- Needed: 1,000 a year, two in each humanoid robot, one per thumb.
- Job: as the thumb's actuator curls the thumb through 55°, this link makes the thumb's base joint follow by 27°.
- It joins two parallel pins of 2.5 mm, one on the thumb's hub and one on the lever of its first bone. Their centres must stay 74.9 mm apart. The link turns on both.
- It runs in a gap 2.1 mm wide, between the cheek of the thumb's frame and its outer sleeve. Across its length the gap gives it 22.5 mm.
- Load: the actuator's 1.02 N m acts on the link at a lever of 7.35 mm, so up to 140 N. Take this as a pull or a push.
- Indoors, touched by hands, with no regular oiling.

A flat strip with two eyes is enough, since both pins are parallel and the gap is straight. I cut it by laser from 1.5 mm stainless sheet, which needs no plating, and ream the holes to 2.54 mm so that it turns on its pins with little play.

The push decides the thickness. The strip is 2.6 mm wide between its eyes, so it buckles at π² × 193,000 × (2.6 × 1.5³/12)/74.9² = 248 N, against 140. Sheet of 1 mm would give way at 74 N. Thicker sheet would use up the gap: 1.5 mm leaves 0.3 mm on each side.

The pull is harmless. The eyes are 4.6 mm across, and their weakest section carries 140/((4.6 - 2.54) × 1.5) = 45 MPa. Hollows of 3 mm radius lead from the eyes into the strip. Tumbling takes off the burrs.

The part in build123d (millimetres):

```python
"""Thumb base link."""

import math
from build123d import *

SLIP = 0.04  # a spigot, journal or bonded part is this much smaller than its seat
LINK_T = 1.5
LEVER_R = 8.5
LEVER_ANGLE = 42
FINGER_PIN = 2.5
THUMB_ANCHOR = (-9, 79)
Z = Vector(0, 0, 1)


def polar(radius, degrees, centre=(0, 0)):
    return (centre[0] + radius * math.cos(math.radians(degrees)), centre[1] + radius * math.sin(math.radians(degrees)))


def belt(plane, wheels):
    """The face inside a belt that runs anticlockwise round wheels (u, v, radius); a negative radius is a hollow, 0 a corner."""
    runs = []
    for a, b in zip(wheels, wheels[1:] + wheels[:1]):
        normal = math.degrees(math.atan2(b[1] - a[1], b[0] - a[0]) - math.acos((a[2] - b[2]) / math.dist(a[:2], b[:2])))
        runs.append((polar(a[2], normal, a), polar(b[2], normal, b), normal))
    edges = [Edge.make_line(p, q) for p, q, _ in runs]
    for wheel, before, after in zip(wheels, runs[-1:] + runs[:-1], runs):
        wrap = (after[2] - before[2]) % 360 - 360 * (wheel[2] < 0)
        if math.dist(before[1], after[0]) > 1e-6:
            edges.append(Edge.make_three_point_arc(before[1], polar(wheel[2], before[2] + wrap / 2, wheel), after[0]))
    return Face(Wire(edges)).moved(plane.location)


def pad(face, way, length, mode=Mode.ADD):
    extrude(face, amount=length, dir=way, mode=mode)


def rods(points, way, d, length):
    return [Solid.make_cylinder(d / 2, length, Plane(p, z_dir=way)) for p in points]


def bore(points, way, d, depth):
    """Plain holes from points, along way."""
    add(rods(points, way, d, depth), mode=Mode.SUBTRACT)


LEVER_PIN = polar(LEVER_R, LEVER_ANGLE)
THUMB_LINK_L = math.dist(THUMB_ANCHOR, LEVER_PIN)
length = THUMB_LINK_L

with BuildPart() as part:
    pad(belt(Plane.XY, [(0, 0, 2.3), (6, -4.3, -3), (length - 6, -4.3, -3), (length, 0, 2.3), (length - 6, 4.3, -3), (6, 4.3, -3)]), Z, LINK_T)
    bore([(0, 0, 0), (length, 0, 0)], Z, FINGER_PIN + SLIP, LINK_T)

result = part.part
```
